- 40 a year: two identical beams side by side carry the travel gearmotor of a rail trolley.
- Datum: the beam's rear end; heights from the frame's underside.
- It spans 637 mm between two upright tube faces.
- The gearmotor's base plate lies on it at height 58, from 345 to 571 mm. A 20 mm square post stands on it at 284 mm.
- Nothing may hang below the frame's underside.
- A sensor bracket sits on one side face with two M5 screws, at 160 and 210 mm, height 37.
- A lifting eye, M10, goes into the top at 600 mm and takes about 1 kN.
- Worst load: at peak chain pull one beam is pressed down with 10.4 kN at 458 mm, and the other is lifted with 5.8 kN.

The chain pulls outside both bars, so one of them takes more than the whole pull. With 10.4 kN at 458 mm of a 637 mm span, the moment is 10.4 × 0.458 × 0.179 / 0.637 = 1.34 kN m.

Flat bar of S235, 50 high and 20 wide, has a modulus of 20 × 50² / 6 = 8,333 mm³. That gives 161 MPa, against a yield of about 225 at this thickness, and the welded ends relieve it further. The 50 mm height leaves 8 mm to the frame's underside.

Solid bar also takes blind threads where tube would need inserts: M5, 10 deep, in the side and M10, 20 deep, in the top. The piece is sawn to length and drilled. Both bars get the same holes, so they can't be mixed up at the welding table.

The model, in OpenSCAD:

```openscad
// Motor bearer.
//
// The origin is the bar's middle, 318.5 from its rear end and 33 above the frame's underside; +x points to the front end, +y to the sensor bracket's side and +z up.
// The constants for places count from the trolley's origin, which lies 220 behind the bar's rear end and 153 below the frame's underside.

$fn = 96;
eps = 0.01;

PITCH = [[4, 0.7], [5, 0.8], [6, 1], [8, 1.25], [10, 1.5], [12, 1.75], [14, 2]];
WHEEL_FLANGE_D = 166;
AXLE_Z = WHEEL_FLANGE_D / 2;
PILLOW_H = 54;
PAD_T = 16;
FRAME_FRONT = 927;
TUBE_W = 70;
FRAME_BOTTOM = AXLE_Z + PILLOW_H + PAD_T;
CROSS_Y = 185;
CROSS_FACE = CROSS_Y + TUBE_W / 2;
BEARER_W = 20;
BEARER_H = 50;
BEARER_BOTTOM = FRAME_BOTTOM + 8;
BEARER_L = FRAME_FRONT - TUBE_W - CROSS_FACE;
BEARER_EYE_Y = 820;  // an M10 eye bolt under the cover takes the third leg of the lifting sling
TRACK_Y = 405;
TRACK_PITCH = 50;
TRACK_SCREW_Z = 190;

// The bar's middle, along and above the trolley
MIDDLE_Y = CROSS_FACE + BEARER_L / 2;
MIDDLE_Z = BEARER_BOTTOM + BEARER_H / 2;

// A blind tapped hole down from the origin; it runs on at its core size and ends in the drill's point.
module tapped_hole(d, depth) {
    pitch = lookup(d, PITCH);
    core = (d - pitch) / 2;
    core_depth = depth + 3 * pitch;
    rotate_extrude()
        polygon([
            [0, -core_depth - core * tan(20)],
            [core, -core_depth],
            [core, -depth],
            [d / 2, -depth],
            [d / 2, eps],
            [0, eps]
        ]);
}

module bearer() {
    difference() {
        cube([BEARER_L, BEARER_W, BEARER_H], center = true);

        // Track bracket screws
        for (side = [-1, 1])
            translate([TRACK_Y + side * TRACK_PITCH / 2 - MIDDLE_Y, BEARER_W / 2, TRACK_SCREW_Z - MIDDLE_Z])
                rotate([-90, 0, 0])
                    tapped_hole(5, 10);

        // Eye bolt
        translate([BEARER_EYE_Y - MIDDLE_Y, 0, BEARER_H / 2])
            tapped_hole(10, 20);
    }
}

bearer();
```
